Fourteen magnets of 0.35 g each sit inside this ring, which closes their magnetic circuit and holds them as a small outrunner motor spins at up to 38,600 rpm, its speed without a propeller on a full 16.8 V pack. Measured down from the underside of the bell cap's rim, the ring hangs on a spigot 26.03 mm across and 2.5 mm long, and the magnets, 6 mm tall with their backs on a 26 mm circle, follow directly below it. A dab of balancing putty 0.8 mm high has to fit below the magnets. The motor's fixed flange lies 10.5 mm down, and a fixed guard with a bore of 29.8 mm surrounds everything; 8,000 rings are needed a year.

The ring has to carry magnetic flux, so it must be iron or steel. Mild steel S235 does this cheaply and is strong enough.

Spigot and magnets fix the bore at 26 mm, which gives a 0.03 mm press on the spigot. With 28 mm outside, the wall is 1 mm and the guard is 0.9 mm away. At 38,600 rpm each magnet pulls outward with 69 N. The hoop tension is 14 x 69 / (2π) = 154 N, or 26 MPa over the 6 mm that backs the magnets; the ring's own weight adds about 23 MPa. Both together are far below the steel's 235 MPa yield, which leaves room for the stress of the press at the spigot.

The length is 9.5 mm: 2.5 for the spigot, 6 for the magnets and 1 for putty, which leaves 1 mm above the flange. It is turned inside and out from tube in one chucking to keep the wall even, chamfered 0.2 mm, and blackened against rust.

The part in CadQuery (millimetres):

```python
"""Flux ring. z = 0 is its open lower end; the end at z = 9.5, whose outer edge stays sharp, meets the underside of the bell cap's rim."""

import cadquery as cq

EDGE_BREAK = 0.2
BELL_D = 28
RING_BORE = 26
RING_H = 9.5

c = EDGE_BREAK

result = (
    cq.Workplane("XY")
    .circle(BELL_D / 2)
    .circle(RING_BORE / 2)
    .extrude(RING_H)
    .faces("<Z")
    .edges()
    .chamfer(c)
    .faces(">Z")
    .edges(cq.selectors.RadiusNthSelector(0))
    .chamfer(c)
)
```
